A battery's valves sit in a recess of its ABS lid, and this part closes it flush, for good; we need 300,000 a year. Heights are from the recess's seat, x and y from the battery's centre, front at -y.

- The recess is 103.2 mm long, from y = -11 to 29.8, and 1.5 mm deep. Its rear corners have a 0.8 mm radius.
- At x = ±45, channels 13.2 mm wide run on forwards. In them stand live metal sleeves, 10 mm across at y = -5.8 and with their tops 1 mm down, that nobody may touch. Resin lies 10.5 mm down, and the terminals start at y = -18.3.
- A porous disc, 8 x 4 mm, the flame arrester, stands at (41.25, 7.5), with its top 1 mm down. The lid grips its lower half, in a collar with a 10.2 mm bore, 3.1 mm deep, above. Gas comes from below, through a 2 mm slot in the collar's left side that runs up to the seat, and must not pass round the disc.
- The outlet is a groove in the lid, 3 mm wide at y = 5, that ends at the right edge.
- Six valve caps may push up from 0.5 mm below.

Labels go on top.

Most of this part is a flat plate, 103 x 40.6 x 1.5 mm, which leaves 0.1 mm a side in the recess. It is ABS like the lid, so one glue suits both, and it is injection moulded with its parting line at the underside.

Two ears, 13 mm wide, reach forward to y = -12.5 over the channels. From each, a flap 1.2 mm thick drops 10 mm and closes off the live sleeve. It ends 0.5 mm above the resin, a gap far too low for a finger. A flap of the full 10.5 mm would have no clearance, and where the resin is poured a little high it would hold the cover off its seat.

Gas must cross the disc, so a spigot 10 mm across and 3 mm deep grips the disc's upper half. Its seat is 7.8 mm wide, 0.2 mm less than the disc, with a small lead-in. One slot, 2 mm wide, opens it on the outlet side only. Glue on the spigot's side and end, clear of this slot, must fill the 0.1 mm that is left to the collar, or gas passes round the disc there. From there gas follows the lid's groove to a notch, 3 x 1 mm, in the plate's right edge.

The rest of the underside is flat, which gives the valve caps their stop. The top is plain for labels.

The part in CadQuery (millimetres):

```python
"""Cover."""

import math

import cadquery as cq

HEIGHT = 129
DRAFT = 0.5
RIB_DRAFT = 1
CELLS = 6
CHAMBER_L, CHAMBER_FRONT, CHAMBER_BACK, CHAMBER_R = 103.2, -11, 29.8, 0.8
LEDGE_Z = 117
FLAP_GAP = 0.5  # room for resin that is poured a little high
RIB_T = 1.2
VALVE_PITCH = 16.5
GAS_SLOT = 2
DISC_Y, DISC_D, DISC_T, DISC_GRIP, DISC_BORE = 7.5, 8, 4, 0.2, 6.5
SPIGOT_D, SPIGOT_H, SPIGOT_LEAD, DISC_PLAY, OUTLET_ANGLE = 10, 3, 0.3, 0.2, -30
COVER_GAP, EAR_FRONT, NOTCH_Y, NOTCH_W, NOTCH_DEPTH = 0.1, -12.5, 5, 3, 1
COVER_T = 1.5
COVER_Z = HEIGHT - COVER_T
TERMINAL_X = 45
CHANNEL_W = CHAMBER_L - 2 * TERMINAL_X
POLES = (-TERMINAL_X, TERMINAL_X)

DISC_X = (CELLS - 1) / 2 * VALVE_PITCH

ear_w = CHANNEL_W - 2 * COVER_GAP
plate = (
    cq.Sketch()
    .rect(CHAMBER_L - 2 * COVER_GAP, CHAMBER_BACK - CHAMBER_FRONT - 2 * COVER_GAP)
    .vertices(">Y")
    .fillet(CHAMBER_R)
    .reset()
)
cover = (
    cq.Workplane("XY", origin=(0, (CHAMBER_FRONT + CHAMBER_BACK) / 2, 0))
    .placeSketch(plate)
    .extrude(COVER_T, taper=DRAFT)
)
ears = (
    cq.Workplane("XY")
    .pushPoints([(x, EAR_FRONT / 2) for x in POLES])
    .rect(ear_w, -EAR_FRONT)
    .extrude(COVER_T, taper=DRAFT)
)

# gas outlet, widest at the top of the plate
notch_growth = 2 * COVER_T * math.tan(math.radians(DRAFT))
notch = (
    cq.Workplane("XY", origin=(CHAMBER_L / 2 - COVER_GAP, NOTCH_Y, COVER_T))
    .rect(2 * NOTCH_DEPTH + notch_growth, NOTCH_W + notch_growth)
    .extrude(-COVER_T, taper=DRAFT)
)

# flaps end just above the resin and hide the sleeves
flaps = (
    cq.Workplane("XY")
    .pushPoints([(x, EAR_FRONT + RIB_T / 2) for x in POLES])
    .rect(ear_w, RIB_T)
    .extrude(LEDGE_Z + FLAP_GAP - COVER_Z, taper=DRAFT)
)

# A spigot grips the flame arrester's upper half and opens only to the outlet, so that no gas goes round the disc
spigot_growth = 2 * SPIGOT_H * math.tan(math.radians(RIB_DRAFT))
spigot_end = cq.Workplane("XY", origin=(0, 0, -SPIGOT_H))
bore = spigot_end.circle((DISC_BORE + spigot_growth) / 2).extrude(SPIGOT_H, taper=RIB_DRAFT)
slot = (
    spigot_end.center(DISC_D / 2, 0)
    .rect(DISC_D + spigot_growth, GAS_SLOT + spigot_growth)
    .extrude(SPIGOT_H, taper=RIB_DRAFT)
)
seat_r = (DISC_D - DISC_GRIP) / 2
seat_h = DISC_T / 2 + DISC_PLAY
seat = (
    cq.Workplane("XZ", origin=(0, 0, -SPIGOT_H))
    .polyline([
        (0, 0),
        (seat_r + SPIGOT_LEAD, 0),
        (seat_r, SPIGOT_LEAD),
        (seat_r, seat_h),
        (0, seat_h),
    ])
    .close()
    .revolve(360, (0, 0), (0, 1))
)
spigot = (
    cq.Workplane("XY")
    .circle(SPIGOT_D / 2)
    .extrude(-SPIGOT_H, taper=RIB_DRAFT)
    .cut(bore)
    .cut(slot)
    .cut(seat)
    .rotate((0, 0, 0), (0, 0, 1), OUTLET_ANGLE)
    .translate((DISC_X, DISC_Y, 0))
)

result = cover.union(ears).cut(notch).union(flaps).union(spigot)
```
